- Holds and separates the conductors that join a motor's 12 coils.
- Datum: the stack's rear face, z = 0; angles about the axis.
- Seat: an insulating fence with its rim at z = 9, radius 39.06 to 40.14. Coil heads reach z = 9.6.
- 24 wire ends, 0.7 mm, rise to z = 12.5: starts at radius 29.8, 23.4° and every 30°; finishes at radius 37.0, 4.5° and every 30°.
- Conductors, 0.7 thick, all at z = 11: nine curved links and one star bridge, 1.2 wide with 2.4 mm eyes, and three lead terminals.
- A sensor sleeve, Ø3, passes at radius 33.7, 149.8°.
- The 51 mm rotor is later pushed through.
- Room: out to radius 40.3, up to z = 16.
- Resin is poured in and baked; 600 V link, class F.
- 20,000 a year.

Soldering 24 ends by hand-held wire would be slow and easy to get wrong. This ring sets each end and each conductor in its place, then serves as the mould for the resin. PPS-GF40 stands the baking and class F heat.

- The floor is 1 mm thick, with its underside at z = 10, clear of the coil heads.
- 24 holes of 1.1 mm are countersunk from below, so all the wires find their way in together.
- Pockets 1.2 mm deep follow each conductor with 0.1 mm of play. Between neighbouring links about 1.6 mm of wall remains, and about 1 mm beside their eyes.
- Rims at the inner and outer edge rise to z = 14 and hold the resin over the joints.
- A skirt 1.5 mm deep centres the ring inside the fence.
- The bore is 53.4 mm, so the rotor passes with 1.2 mm all round.
- The sensor's hole is 3.1 mm.
- The mould parts at the pockets' floor.

CAD program (CadQuery, mm):

```python
"""Connection ring. A tray on the rear insulator's fence. It guides the 24 wire ends, and its walls part the links, which lie on z = 0."""

import math

import cadquery as cq

STACK_Z1 = 87
SHEET = 0.5                     # with its varnish; each stack is made up to its length within half a sheet
SPIGOT_SHEETS = 4
IRON_Z1 = STACK_Z1 + SPIGOT_SHEETS * SHEET
SLOTS = 12
TOOTH_W = 7
SLOT_ANGLE = 360 / SLOTS
LINER_T = 0.5
WIRE_D, WIRE_PITCH, LAYERS, LAYER_TURNS = 0.7, 0.8, 4, 8  # 128 turns a phase: 46 V per 1000 rpm cold, 0.7 Nm/A hot
COIL_R0, COIL_T = 29.9, (LAYERS - 1) * WIRE_PITCH + WIRE_D
TAIL_OUT = 6.5
START, FINISH = 0, 1
CAP_R = TOOTH_W / 2 + LINER_T
FENCE_H = 9
FENCE_R0 = 38.9
TRAY_Z, TRAY_R0, TRAY_R1 = 100, 26.7, 39.9  # its floor's top, its bore and its outside
TRAY_FLOOR, TRAY_WALL, TRAY_RIM, TRAY_PILOT, TRAY_HOLE = 1, 1.2, 3, 1.5, 1.1
LINK_W = 1.2
LINK_MID_R = 33.4
EYE_D = 2.4
POCKET_PLAY = 0.1
FIRST_COILS, STAR_COILS = (1, 2, 3), (4, 5, 6)  # U, V, W; every third coil belongs to one phase
LINKED_COILS = [k for k in range(SLOTS) if k not in STAR_COILS]
TERMINAL_HEADINGS = (135, 135, 90)
TERMINAL_NECK = 2.5
SENSOR_TOOTH = 4
SENSOR_R = 32.6
SENSOR_SLEEVE_D = 3


def turned(x, y, angle):
    """The point (x, y), turned about the Z axis."""
    a = math.radians(angle)
    return cq.Vector(x * math.cos(a) - y * math.sin(a), x * math.sin(a) + y * math.cos(a), 0)


def coil_passes():
    """(y, z) of each pass along the tooth, in layers that run out and in again."""
    passes = []
    for layer in range(LAYERS):
        steps = range(2 * LAYER_TURNS)[::(-1) ** layer]
        passes += [((-1) ** k * (CAP_R + WIRE_D / 2 + layer * WIRE_PITCH), (WIRE_D + step * WIRE_PITCH) / 2) for k, step in enumerate(steps)]
    return passes


def coil_tails():
    """(y, z) of the wire's start and of its finish."""
    first, *_, last = coil_passes()
    return (first[0], first[1] - WIRE_PITCH), (last[0], TAIL_OUT)


def tail_at(k, end):
    """Where an end of coil k stands in the motor."""
    across, out = coil_tails()[end]
    return turned(COIL_R0 + out, across, (k + 0.5) * SLOT_ANGLE)


def is_strap_side(face):
    return any(e.geomType() == "CIRCLE" and e.radius() > EYE_D for e in face.Edges())


def strap_pocket(arc, eyes):
    """A pocket for a flat conductor along an arc through three points, with an eye on each wire's end."""
    start, middle, end = arc
    strap = (
        cq.Workplane("XY")
        .moveTo(start.x, start.y)
        .threePointArc(middle, end)
        .offset2D(LINK_W / 2 + POCKET_PLAY)
        .extrude(TRAY_WALL)
    )
    rounds = cq.Workplane("XY").pushPoints(eyes).circle(EYE_D / 2 + POCKET_PLAY).extrude(TRAY_WALL)
    return (
        strap.union(rounds)
        .faces("%CYLINDER").filter(is_strap_side)
        .edges("|Z").fillet(0.6 - POCKET_PLAY)
    )


def link_pocket():
    """A link runs inward from the finish of coil 0 to the start of the third coil before it."""
    finish, start = tail_at(0, FINISH), tail_at(-3, START)
    middle = (finish.normalized() + start.normalized()).normalized() * LINK_MID_R
    return strap_pocket((finish, middle, start), (finish, start))


def star_pocket():
    eyes = [tail_at(k, FINISH) for k in STAR_COILS]
    return strap_pocket(eyes, eyes)


def terminal_pocket():
    neck = cq.Workplane("XY").box(TERMINAL_NECK + POCKET_PLAY, LINK_W + 2 * POCKET_PLAY, TRAY_WALL, centered=(False, True, False))
    return cq.Workplane("XY").circle(EYE_D / 2 + POCKET_PLAY).extrude(TRAY_WALL).union(neck)


def sensor_at():
    """The sensor's sleeve lies in a slot, against the side of a coil."""
    return turned(SENSOR_R, CAP_R + COIL_T + SENSOR_SLEEVE_D / 2, (SENSOR_TOOTH + 0.5) * SLOT_ANGLE)


def all_tails():
    return [tail_at(k, end) for k in range(SLOTS) for end in (START, FINISH)]


seat, pilot, inner, outer = IRON_Z1 + FENCE_H - TRAY_Z, FENCE_R0 + 0.05, TRAY_R0 + TRAY_WALL, TRAY_R1 - TRAY_WALL
tray = (
    cq.Workplane("XZ")
    .polyline([(TRAY_R0, -TRAY_FLOOR), (pilot - 1.1, -TRAY_FLOOR), (pilot - 1.1, seat - TRAY_PILOT), (pilot - 0.3, seat - TRAY_PILOT),
               (pilot, seat - TRAY_PILOT + 0.5), (pilot, seat), (TRAY_R1, seat), (TRAY_R1, TRAY_RIM), (outer, TRAY_RIM), (outer, TRAY_WALL),
               (inner, TRAY_WALL), (inner, TRAY_RIM), (TRAY_R0, TRAY_RIM)])
    .close()
    .revolve(360, (0, 0), (0, 1))
)

# A pocket for each link, for the star bridge and for each terminal
link = link_pocket()
for k in LINKED_COILS:
    tray = tray.cut(link.rotate((0, 0, 0), (0, 0, 1), k * SLOT_ANGLE))
tray = tray.cut(star_pocket())
terminal = terminal_pocket()
for k, heading in zip(FIRST_COILS, TERMINAL_HEADINGS):
    tray = tray.cut(terminal.rotate((0, 0, 0), (0, 0, 1), heading).translate(tail_at(k, START)))

# The wires enter from the front, where local x is Y and local y is X
tray = (
    tray.copyWorkplane(cq.Workplane("YX", origin=(0, 0, -TRAY_FLOOR)))
    .pushPoints([(at.y, at.x) for at in all_tails()])
    .cskHole(TRAY_HOLE, TRAY_HOLE + 0.5, 60, depth=TRAY_FLOOR)
)

sensor = sensor_at()
result = (
    tray.copyWorkplane(cq.Workplane("XY", origin=(0, 0, TRAY_RIM)))
    .pushPoints([(sensor.x, sensor.y)])
    .hole(SENSOR_SLEEVE_D + 0.1)
)
```
